- The see-through blue face of a toy robot. The datum is the axis of a 2.2 mm cross pin that passes through it.
- It sits in a metal head, open at front and top. The back wall is 3.5 mm behind the axis. The floor is 3.8 mm below the axis at that wall, falls by 1 degree toward the front and ends 5.4 mm ahead of the axis. The cheeks are 5.5 mm apart at the back and open by 1 degree a side toward the front. Each has a slot for the pin, 2.5 mm high, that runs from the axis out to the front.
- A neck blade stands up through the floor: 4.8 x 2.6 mm at 5.4 mm below the axis, with 1 degree of draft, ending 2.6 mm above the axis.
- A lifting bar swings up beneath the face. Its top edge passes 4.2 mm below the axis at 7.5 mm ahead of it, and rises forward at 44 degrees.
- It must not rattle or nod, and is fitted by hand pressure from above.
- 200,000 a year.

Clear colour at low cost points to polystyrene, which is brittle, so the fit must not stretch it. The socket slips over the neck blade with 0.1 mm a side, and the 2.6 mm cross hole clears the pin.

The grip comes from outside. Two small ribs on each flank bite the cheeks by 0.04 mm. They stand ahead of and behind the socket, where the wall behind them is solid. The flat foot bears on the floor at its back and is about 0.15 mm clear of it at the front, so it is the ribs' grip that keeps the face from nodding.

The body is 5.3 mm wide and its face is an arc of 11.2 mm radius, overhanging the floor to 7.5 mm ahead of the pin. Its lower front edge is rounded by 0.4 mm, which leaves just under 0.5 mm to the raised bar.

The mould parts on the middle plane, so the outline narrows with 1 degree of draft toward each flank, and a slide forms the socket. The gate is under the overhang, clear of the head. Shallow round recesses on one flank take the ejector marks.

CAD program (FreeCAD, mm):

```python
"""Visor."""

import math

import FreeCAD as App
import Part
from FreeCAD import Vector

DRAFT = 1
EDGE = 0.4
BLADE_L = 4.8
BLADE_T = 2.6
BLADE_R = 1.5
HEAD_BACK = 5.1
HEAD_UNDER = -5.4
HEAD_R = 11.2
HEAD_EDGE = 0.25
HEAD_WALL = 1.6
VISOR_W, VISOR_CENTRE, VISOR_PLAY = 5.3, (3.7, -4.1), 0.1
SOCKET_TOP = 3.6
VISOR_HOLE = 2.6
BLADE_PLAY = 0.1  # a side, between the socket and the neck's blade
RIB_R = 0.3
RIB_BITE = 0.04
FLANK_RIBS = ((-3.3, -1.8), (2.9, 3))  # x and top of the visor's ribs; they stand on the solid walls ahead of and behind its socket
EJECTOR_D, EJECTOR_DEPTH, EJECTOR_MARKS = 1.8, 0.1, ((1.4, 5), (-5.4, -2.1))
SLOPE = math.tan(math.radians(DRAFT))


def rectangle(length, width, z):
    """A centred rectangular wire at height z"""
    x, y = length / 2, width / 2
    return Part.makePolygon([Vector(-x, -y, z), Vector(x, -y, z), Vector(x, y, z), Vector(-x, y, z), Vector(-x, -y, z)])


def blade(play, foot, top):
    """The neck's flat end between two heights from the cross pin's axis, or with play the hole that takes it"""
    grow = 2 * (play + (HEAD_UNDER - foot) * SLOPE)
    shrunk = grow - 2 * (top - foot) * SLOPE
    body = Part.makeLoft([
        rectangle(BLADE_L + grow, BLADE_T + grow, foot),
        rectangle(BLADE_L + shrunk, BLADE_T + shrunk, top),
    ], True, True)
    ends = [e for e in body.Edges if e.CenterOfMass.z > top - 0.01 and abs(e.CenterOfMass.y) < 0.01]
    body = body.makeFillet(BLADE_R, ends)
    rims = [e for e in body.Edges if e.CenterOfMass.z > foot + 0.01 and abs(e.CenterOfMass.y) > BLADE_T / 4]
    return body.makeFillet(EDGE, rims)


def visor_core(foot):
    """The visor's socket slips over the neck's blade, so that nothing stretches the polystyrene"""
    return blade(BLADE_PLAY, foot, SOCKET_TOP)


floor, back = HEAD_UNDER + HEAD_WALL, HEAD_BACK - HEAD_WALL - VISOR_PLAY


def outline(y, inset):
    """The visor's side view as a wire at y, with every side moved inwards by inset"""
    cx, cz = VISOR_CENTRE
    radius, edge = HEAD_R - inset, EDGE - inset
    bottom, right = floor + inset, back - inset
    top = cz + math.sqrt(radius**2 - (right - cx)**2)

    # the raised bar passes just under this edge
    ez = floor + EDGE
    ex = cx - math.sqrt((HEAD_R - EDGE)**2 - (ez - cz)**2)
    start = math.atan2(top - cz, right - cx)
    end = math.atan2(ez - cz, ex - cx)
    middle = (start + end) / 2
    turn = (end + 1.5 * math.pi) / 2

    p1 = Vector(ex, y, bottom)
    p2 = Vector(right, y, bottom)
    p3 = Vector(right, y, top)
    p4 = Vector(cx + radius * math.cos(end), y, cz + radius * math.sin(end))
    brow = Vector(cx + radius * math.cos(middle), y, cz + radius * math.sin(middle))
    tip = Vector(ex + edge * math.cos(turn), y, ez + edge * math.sin(turn))
    return Part.Wire([
        Part.LineSegment(p1, p2).toShape(),
        Part.LineSegment(p2, p3).toShape(),
        Part.Arc(p3, brow, p4).toShape(),
        Part.Arc(p4, tip, p1).toShape(),
    ])


half = Part.makeLoft([outline(0, 0), outline(-VISOR_W / 2, VISOR_W / 2 * SLOPE)], True, True)
half = half.makeFillet(HEAD_EDGE, [e for e in half.Edges if e.CenterOfMass.y < -VISOR_W / 2 + 0.01])
for x, top in FLANK_RIBS:
    cheek = VISOR_W / 2 + VISOR_PLAY + (HEAD_BACK - HEAD_WALL - x) * SLOPE
    rib = Part.makeCylinder(RIB_R, top - floor - EDGE, Vector(x, RIB_R - RIB_BITE - cheek, floor + EDGE))
    rib = rib.makeChamfer(RIB_R / 2, [e for e in rib.Edges if isinstance(e.Curve, Part.Circle)])
    half = half.fuse(rib).removeSplitter()
visor = half.fuse(half.mirror(Vector(0, 0, 0), Vector(0, 1, 0))).removeSplitter()

# The socket goes over the neck's blade until the foot seats in the head; the cross pin passes through all three
visor = visor.cut(visor_core(HEAD_UNDER))
visor = visor.cut(Part.makeCylinder(VISOR_HOLE / 2, 2 * VISOR_W, Vector(0, -VISOR_W, 0), Vector(0, 1, 0)))
for x, z in EJECTOR_MARKS:
    visor = visor.cut(Part.makeCylinder(EJECTOR_D / 2, EJECTOR_DEPTH, Vector(x, -VISOR_W / 2, z), Vector(0, 1, 0)))

result = visor.removeSplitter()
Part.show(result)
```
